This body holds a 6,000 rpm milling spindle's bearings in a machine head and carries cooling oil at 3 bar. Datum: the head's underside, plus upwards.

- Head: bore 120 H6, six M8 screws on a 148 circle from 45°, oil return hole at +124.
- Bearings, 95 outside: front pair −89 to −33, fixed; rear pair +99 to +155, sliding as the shaft grows. Shaft parts 69 across turn between them.
- Front cap at −102: spigot 95, eight M5 on a 107 circle from 22.5°, 3 mm pin at 45°. It takes 2 bar air at 135° on that circle.
- Rear cover at +165: spigot 95, six M5 on a 107 circle from 0°.
- A sleeve, bore 120, is bonded on from −101.8 to −17.
- G1/8 hoses for oil and air, below the head.

Radial load is 4.8 kN front, 3.3 kN rear; 16 kN thrust goes to the cap. 600 a year.

Everything is concentric, so I turn it from 42CrMo4 hollow bar and grind both bearing seats in one holding. The front seat ends at a shoulder 4.5 mm high. The rear seat is 0.01 mm larger, so its rings slide, and starts 2 mm before them.

The flange is 165 × 17 mm, which contains the counterbores for the M8 heads. Its rim has two flats with G1/8 ports. Three 5 mm drillings run lengthwise on the 107 mm circle, 3.5 mm clear of the bearing seats. One brings air to the cap. The others feed oil to a jacket under the sleeve and on to the barrel.

On the barrel a five-turn helix, 2.6 mm deep, joins two wide grooves; the head's bore closes it. The second groove spans +112 to +136, so it faces the return hole. O-ring grooves lie beyond both. The sleeve's seat is 119.9 mm, which leaves 0.05 mm all round for adhesive.

The part in FreeCAD (millimetres):

```python
"""Housing. Cooling oil goes from a flange port round the front bearings, then out to the helix, which the head's bore closes.
It returns through the head, whose outlet faces the rear oil groove.
Z runs upwards from the spindle's nose face; the head's underside, the brief's datum, lies at Z = 131."""

import math
import FreeCAD as App
import Part
from FreeCAD import Vector

EDGE, LEAD = 0.5, 1  # broken edge, lead-in chamfer
CORE = {4: 3.3, 5: 4.2, 6: 5, 8: 6.8}  # tap drills
RUN_OUT = 3  # a tap drill goes this far past the thread
SCREW = 5
SCREW_TAPPED = 11
SEAT_D = 95
BEARING_W = 18
SPACER_L = 20
OUTER_SPACER_BORE = 86
PAIR_L = 2 * BEARING_W + SPACER_L
RING_L = 10
FLANGE_D = 165
BARREL_D = 120
HOUSING_Z = 29
FLANGE_Z = 114
BARREL_Z = 131
HOUSING_END_Z = 296
SHOULDER_Z = 32
FRONT_PAIR_Z = SHOULDER_Z + RING_L
REAR_PAIR_Z = HOUSING_END_Z - RING_L - PAIR_L
LONG_SPACER_Z = FRONT_PAIR_Z + PAIR_L
FLOAT, FREE_SEAT_D = 2, SEAT_D + 0.01  # the rear outer rings slide as the shaft grows
BARREL_FIT_D = BARREL_D - 0.02
BOLT_CIRCLE, BOLT_HOLE, BOLT_COUNTERBORE_D, BOLT_COUNTERBORE_H, FLANGE_JACK = 148, 9, 14, 9, 8
BOLT_ANGLES, FLANGE_JACK_ANGLES = range(45, 405, 60), (75, 255)
SCREW_CIRCLE = 107
CAP_ANGLES = [22.5 + 45 * k for k in range(8)]
COVER_ANGLES = range(0, 360, 60)
ORING_FLOOR_D = 114.4
ORING_GROOVE_W = 4.7
BARREL_RINGS_Z = (146, 274)
SLEEVE_SEAT_D, SLEEVE_RINGS_Z = BARREL_D - 0.1, (52, 107)  # room for retaining compound
OIL_FLOOR_D, OIL_FLANK = 114, 3
OIL_GROOVES = ((153, 170), (243, 267))
HELIX_Z, HELIX_ANGLE, HELIX_LEAD, HELIX_TURNS, HELIX_FLOOR_D, HELIX_R = 161.5, 45, 17.5, 5, 114.8, 5
OIL_HOLE_D, OIL_HOLE_Z, OIL_HOLE_DEPTH = 8, 161, 6.5
JACKET = (115, 59, 100)  # oil jacket round the front bearings
DRILLING_D, CROSS_HOLE_D, PLUG, INLET_ANGLE, AIR_ANGLE = 5, 4.5, 6, 180, 135
PORT_D = 9.728
PORT_CORE = 8.8
PORT_DEPTH = 8
PORT_Z, PORT_FLAT_D = (FLANGE_Z + BARREL_Z) / 2, FLANGE_D - 1  # the fittings seal on flats
DRILLINGS = {0: OIL_HOLE_Z, INLET_ANGLE: PORT_Z + RUN_OUT, AIR_ANGLE: PORT_Z + RUN_OUT}  # angle: end
JACKET_HOLES = {INLET_ANGLE: JACKET[1] + DRILLING_D, 0: JACKET[2] - DRILLING_D}  # angle: station
CAP_PIN = 3
CAP_PIN_OUT = 4
CAP_PIN_ANGLE = 45
PIN_L = 10  # spring pins ISO 8752

X, Y, Z = Vector(1, 0, 0), Vector(0, 1, 0), Vector(0, 0, 1)


def plain(d, start, end, edge=EDGE):
    return [(d, start, edge), (d, end, edge)]


def oil_groove(start, end):
    return [(BARREL_FIT_D, start), (OIL_FLOOR_D, start + OIL_FLANK), (OIL_FLOOR_D, end - OIL_FLANK), (BARREL_FIT_D, end)]


def chamfered(points):
    """A closed contour with its chamfers cut."""
    result = []
    for k, (d, z, *edge) in enumerate(points):
        for d1, z1, *_ in (points[k - 1], points[(k + 1) % len(points)]) if edge else ():
            share = edge[0] / math.hypot((d1 - d) / 2, z1 - z)
            result.append((d + (d1 - d) * share, z + (z1 - z) * share))
        if not edge:
            result.append((d, z))
    return result


def section(points):
    """A face in the XZ plane, from diameters and stations."""
    corners = [Vector(d / 2, 0, z) for d, z in points]
    return Part.Face(Part.makePolygon(corners + corners[:1]))


def half_section(outside, inside, grooves=()):
    """The face that a turned piece is revolved from; grooves open outward."""
    face = section(chamfered(inside[::-1] + outside))
    for d, start, end in grooves:
        face = face.cut(section([(d, start), (FLANGE_D, start), (FLANGE_D, end), (d, end)]))
    return face.Faces[0]


def polar(d, z, angle, rotation=App.Rotation()):
    return App.Placement(Vector(), App.Rotation(Z, angle)) * App.Placement(Vector(d / 2, 0, z), rotation)


def front(circle, z, angles):
    """Places on a face that looks toward the nose."""
    return [polar(circle, z, a, App.Rotation(X, 180)) for a in angles]


def rear(circle, z, angles):
    """Places on a face that looks toward the tail."""
    return [polar(circle, z, a) for a in angles]


def radial(d, z, angle):
    return polar(d, z, angle, App.Rotation(Y, 90))


def cut_at(part, places, tool):
    for place in places:
        part = part.cut(tool.transformed(place.toMatrix()))
    return part


def drilled(part, places, d, depth):
    """Holes that go down from their places."""
    return cut_at(part, places, Part.makeCylinder(d / 2, depth, Vector(), -Z))


def tapped(part, places, d, depth, core=None):
    part = drilled(part, places, d, depth)
    return drilled(part, places, core or CORE[d], depth + RUN_OUT)


HOUSING_OUT = [
    (SLEEVE_SEAT_D, HOUSING_Z, LEAD), (SLEEVE_SEAT_D, FLANGE_Z), *plain(FLANGE_D, FLANGE_Z, BARREL_Z),
    (BARREL_FIT_D, BARREL_Z), *oil_groove(*OIL_GROOVES[0]), *oil_groove(*OIL_GROOVES[1]), (BARREL_FIT_D, HOUSING_END_Z, EDGE)]
HOUSING_IN = [
    (SEAT_D, HOUSING_Z, LEAD), (SEAT_D, LONG_SPACER_Z), *plain(OUTER_SPACER_BORE, LONG_SPACER_Z, REAR_PAIR_Z - FLOAT),
    (FREE_SEAT_D, REAR_PAIR_Z - FLOAT), (FREE_SEAT_D, HOUSING_END_Z, LEAD)]
SLEEVE_GROOVES, BARREL_GROOVES = (
    [(ORING_FLOOR_D, z - ORING_GROOVE_W / 2, z + ORING_GROOVE_W / 2) for z in rings] for rings in (SLEEVE_RINGS_Z, BARREL_RINGS_Z))
FLANGE_RELIEF = (BARREL_D - 1, BARREL_Z, BARREL_Z + 3)
PORTS = [radial(PORT_FLAT_D, PORT_Z, angle) for angle in (INLET_ANGLE, AIR_ANGLE)]

path = Part.Wire(Part.makeHelix(HELIX_LEAD, HELIX_LEAD, HELIX_FLOOR_D / 2 + HELIX_R))
profile = Part.makeCircle(HELIX_R, Vector(HELIX_FLOOR_D / 2 + HELIX_R, 0, 0)).rotated(Vector(), X, 90)
turn_of_helix = path.makePipeShell([Part.Wire([profile])], True, True)

blank = half_section(HOUSING_OUT, HOUSING_IN, [*SLEEVE_GROOVES, JACKET, FLANGE_RELIEF, *BARREL_GROOVES])
housing = blank.revolve(Vector(), Z, 360).removeSplitter()
turns = [App.Placement(Vector(0, 0, HELIX_Z + k * HELIX_LEAD), App.Rotation(Z, HELIX_ANGLE)) for k in range(HELIX_TURNS)]
housing = cut_at(housing, turns, turn_of_helix)

bolts = front(BOLT_CIRCLE, FLANGE_Z, BOLT_ANGLES)
housing = drilled(housing, bolts, BOLT_HOLE, BARREL_Z - FLANGE_Z)
housing = drilled(housing, bolts, BOLT_COUNTERBORE_D, BOLT_COUNTERBORE_H)
housing = drilled(housing, front(BOLT_CIRCLE, FLANGE_Z, FLANGE_JACK_ANGLES), FLANGE_JACK, BARREL_Z - FLANGE_Z)
screws = front(SCREW_CIRCLE, HOUSING_Z, CAP_ANGLES) + rear(SCREW_CIRCLE, HOUSING_END_Z, COVER_ANGLES)
housing = tapped(housing, screws, SCREW, SCREW_TAPPED)

oil_hole = [radial(OIL_FLOOR_D, OIL_HOLE_Z, 0)]
housing = drilled(housing, oil_hole, OIL_HOLE_D, OIL_HOLE_DEPTH)
rim = OIL_HOLE_D / 2 + EDGE
housing = cut_at(housing, oil_hole, Part.makeCone(0, rim, rim, Vector(0, 0, -rim)))

housing = drilled(housing, front(SCREW_CIRCLE, HOUSING_Z, [CAP_PIN_ANGLE]), CAP_PIN, PIN_L - CAP_PIN_OUT)
for angle, end in DRILLINGS.items():
    housing = drilled(housing, front(SCREW_CIRCLE, HOUSING_Z, [angle]), DRILLING_D, end - HOUSING_Z)
# the drillings are the plugs' tap holes
housing = drilled(housing, front(SCREW_CIRCLE, HOUSING_Z, JACKET_HOLES), PLUG, PLUG + 2)
cross_holes = [radial(JACKET[0], z, angle) for angle, z in JACKET_HOLES.items()]
housing = drilled(housing, cross_holes, CROSS_HOLE_D, (JACKET[0] - SCREW_CIRCLE) / 2)

flat = Part.makeBox(FLANGE_D, FLANGE_D, FLANGE_D - PORT_FLAT_D, Vector(-FLANGE_D / 2, -FLANGE_D / 2, 0))
housing = cut_at(housing, PORTS, flat)
housing = tapped(housing, PORTS, PORT_D, PORT_DEPTH, PORT_CORE)
housing = drilled(housing, PORTS, CROSS_HOLE_D, (PORT_FLAT_D - SCREW_CIRCLE) / 2)

result = housing
Part.show(result)
```
